Two of these discs face each other in a wind generator, one in each half of the turning housing. Each carries a ring of magnets and leads their flux from pole to pole.

Datum is the magnets' side. Twelve magnets lie there, from 38.5 to 70 mm radius, 17 mm wide inside and 32 mm outside, with 0.54 T in the gap. A plastic cage between them has three pegs, 2.7 mm thick and 3 mm long, with a 1 mm root radius, on a 140 mm circle. In one half, a fixed 65 mm flange stands 1.4 mm off this side, and its 41 mm sleeve passes through the middle.

Behind, the housing has a 148.4 mm register and six M4 threads on a 67 mm circle, each in line with the space between two magnets, so that the poles of both halves line up. A bearing's outer ring, 52 mm across in one half and 55 mm in the other, must be kept from coming out.

The discs attract each other with about 680 N. Speed is up to 900 rpm. Make 6,000 a year.

The disc is magnetic back iron, so it is mild steel, blanked with its bore in one stroke, then drilled and zinc plated.

Half of each pole's flux runs to either neighbour: 772 mm² × 0.54 T / 2 = 0.21 mWb. At 3.42 mm thick, the ring's section through a screw hole is 147 mm², so it carries about 1.4 T, which S235 still conducts well.

The outside is 148 mm, with 0.2 mm of play all round in the register. The 50 mm bore clears the sleeve by 4.5 mm and still overlaps the smaller bearing's ring by 1 mm, so the disc also keeps the bearing in.

Six M4 holes are countersunk to 9 mm on the magnets' side. Flush heads are needed, because the fixed flange passes 1.4 mm away. The heads end at 38 mm radius, just inside the magnets. Three 3 mm holes take the cage's pegs, and their countersinks clear the pegs' root radius.

The part in FreeCAD (millimetres):

```python
"""Magnet disc. The back iron; the magnets' side is z = 0."""

import math

import FreeCAD as App
import Part
from FreeCAD import Vector

M4, M6, M8, M16 = 4, 6, 8, 16
THREADS = {M4: (0.7, 3.3, 4.5), M6: (1, 5, 6.6), M8: (1.25, 6.8, 9), M16: (1.5, 14.5, 16.5)}
SINK_D = 9  # head of ISO 10642 M4
DISC_D = 148
DISC_BORE = 50
DISC_T = 3.42
DISC_CIRCLE = 67
DISC_SCREWS = 6
DISC_START = 30
PEGS = 3
PEG_CIRCLE = 140
PEG_D = 3
PEG_ROOT = 1


def sink_holes(shape, circle, count, start, radius, sink_radius):
    """Cut a circle of through holes with 90 degree countersinks at z = 0."""
    depth = sink_radius - radius
    for i in range(count):
        angle = math.radians(start + i * 360 / count)
        x = circle / 2 * math.cos(angle)
        y = circle / 2 * math.sin(angle)
        shape = shape.cut(Part.makeCylinder(radius, DISC_T + 2, Vector(x, y, -DISC_T - 1)))
        shape = shape.cut(Part.makeCone(radius, sink_radius, depth, Vector(x, y, -depth)))
    return shape


disc = Part.makeCylinder(DISC_D / 2, DISC_T, Vector(0, 0, -DISC_T))
disc = disc.cut(Part.makeCylinder(DISC_BORE / 2, DISC_T + 2, Vector(0, 0, -DISC_T - 1)))
disc = sink_holes(disc, DISC_CIRCLE, DISC_SCREWS, DISC_START, THREADS[M4][2] / 2, SINK_D / 2)
disc = sink_holes(disc, PEG_CIRCLE, PEGS, 0, PEG_D / 2, PEG_D / 2 + PEG_ROOT)

result = disc
Part.show(result)
```
